- Part of a friction hold: a cam that sets stitch length turns by up to 128 degrees on a round journal, and must stay where it is put.
- This part lies between the cam's end face and a wave spring, and must not turn with the cam.
- Datum: the journal's axis. The journal is 28 mm thick and has a keyway in its end, 4.2 mm wide with a round floor 1.6 mm deep.
- The cam's end face is a ring of 28 mm bore and 40 mm outside, set 3.5 mm off the axis.
- From the cam's face to the circlip there are 2.1 mm. The spring, 28.5 x 36 mm, gives 340 N when squeezed to 1.1 mm.
- The whole group turns at 2,500 rpm, lightly oiled.
- 2,000 a year.

Without a fixed washer the cam would drag the spring round at each setting. This one has a tab, 3.9 mm wide, that lies in the journal's keyway, so the cam rubs on a flat, still face.

The spring leaves 1 mm of the 2.1 mm, and that is the sheet's thickness. The bore is 28.2 mm, to slip over the journal. The cam's end face reaches 20 + 3.5 = 23.5 mm from the axis; a 52 mm washer covers it at every setting.

At a friction of 0.15 and a mean radius of 17 mm the hold at this face is about 340 x 0.15 x 17 = 0.9 N m, to be tested. Mild steel sheet, cut by laser with its tab, tumbled and blackened, needs no further machining.

The model, in CadQuery:

```python
"""Cam washer."""

import cadquery as cq

ECCENTRIC_D = 28
CAM_KEY = (4.2, 1.6)
CAM_WASHER = 1

# The cam washer's tab that lies in the keyway in the eccentric's end
width, depth = CAM_KEY
play = 0.3
a = ECCENTRIC_D / 2 - depth + width / 2
b = ECCENTRIC_D / 2 + 3
tab = (
    cq.Workplane("XY")
    .center((a + b) / 2, 0)
    .slot2D(b - a + width - play, width - play)
    .extrude(CAM_WASHER)
)

washer = (
    cq.Workplane("XY")
    .circle(52 / 2)
    .circle((ECCENTRIC_D + 0.2) / 2)
    .extrude(CAM_WASHER)
    .union(tab)
)

result = washer
```
